At its drive end, a conveyor's 40 × 80 mm side rail stops short, and this part carries one end of the drive roller there. Lengths run from the conveyor's end, heights from the rail's middle.

- Rail: its end face is at 100; two cores tapped M8, at heights +20 and -20. It has slots 8.2 wide on top and, at both core heights, outside; the part should look like its continuation.
- Roller: axis at 55, height +5. Sealed bearing 20 × 42 × 12, its face flush with the inner side. Outside the bearing the shaft is 15 thick and runs on through the part to a sprocket.
- Motor plate: on the outer face, two M6 screws at 22 and 88, height 0.
- End: a plastic cap 3 thick, with two plugs of 14 diameter at the core heights.
- Load on the bearing: up to 1 kN, from chain and belt.
- 200 a year.

The part is a 97 × 40 × 80 block milled from 6061, which leaves room for the 3 mm cap.

The bearing sits in a 41.98 mm bore, 12 deep, for a light press fit; a 32 mm bore lets the shaft through. At 1 kN the seat sees 1000 / (42 × 12) = 2 MPa.

Two M8 screws hold the block from its free end. Their 14 mm counterbores run 85 deep and leave a 12 mm web against the rail, so short screws do; the cap's plugs close the same bores. The upper one crosses the shaft's bore, but a 13 mm screw head still passes 1 mm above the 15 mm shaft.

With the load 45 mm from the joint, the moment is 45 N m, at most 750 N on the farther screw. The outer and top slots are carried on 3 mm deep. The motor plate's threads are 13 deep and lie between the counterbores.

The part in CadQuery (millimetres):

```python
"""Near bearing block."""

import cadquery as cq

PITCH = {3: 0.5, 4: 0.7, 5: 0.8, 6: 1.0, 8: 1.25}  # ISO metric coarse
CLEAR = {3: 3.4, 4: 4.5, 5: 5.5, 6: 6.6, 8: 9}
SINK = {3: 6.5, 4: 8, 5: 10, 6: 11, 8: 14}
B6004 = (20, 42, 12, 27)
SNUG = 0.02
LEAD = 0.5
HEIGHT = 750
P = 40  # 40-series profile, slot 8
SLOT = 8.2
RAIL_Z = HEIGHT - P
BLOCK_L = 100
BLOCK_WEB = 12
CAP_T = 3
BELT_T = 2
EDGE_T = 1
ROLLER_D = 64
ROLLER_Z = HEIGHT - EDGE_T - BELT_T - ROLLER_D / 2
DRIVE_X = 55
PLATE_BOLTS = [(22, RAIL_Z), (88, RAIL_Z), (118, RAIL_Z - P / 2)]  # x, z; the last is in the rail's slot

axis = (DRIVE_X, P / 2, ROLLER_Z - RAIL_Z)

part = cq.Workplane("XY", origin=(CAP_T, 0, 0)).box(
    BLOCK_L - CAP_T, P, 2 * P, centered=(False, True, True)
)

# Slots along the top and the rail side
part = part.faces(">Z").workplane(origin=(0, 0, P)).rect(3 * BLOCK_L, SLOT).cutBlind(-3)
part = (
    part.faces("<Y")
    .workplane(origin=(0, -P / 2, 0))
    .pushPoints([(0, -P / 2), (0, P / 2)])
    .rect(3 * BLOCK_L, SLOT)
    .cutBlind(-3)
)

# Counterbored end bolts
part = (
    part.faces("<X")
    .workplane(origin=(CAP_T, 0, 0))
    .pushPoints([(0, -P / 2), (0, P / 2)])
    .cboreHole(CLEAR[8], SINK[8], BLOCK_L - BLOCK_WEB - CAP_T, BLOCK_L)
)

# Bearing seat with its lead-in, and the bore through
part = (
    part.faces(">Y")
    .workplane(origin=axis)
    .cboreHole(32, B6004[1] - SNUG, B6004[2], P)
)
part = part.faces(">Y").edges("%CIRCLE").chamfer(LEAD)

# Blind threads, drilled three pitches deeper
part = (
    part.faces("<Y")
    .workplane(origin=(0, -P / 2, 0))
    .pushPoints([(x, z - RAIL_Z) for x, z in PLATE_BOLTS[:2]])
    .cboreHole(6 - PITCH[6], 6, 13, 13 + 3 * PITCH[6])
)

result = part
```
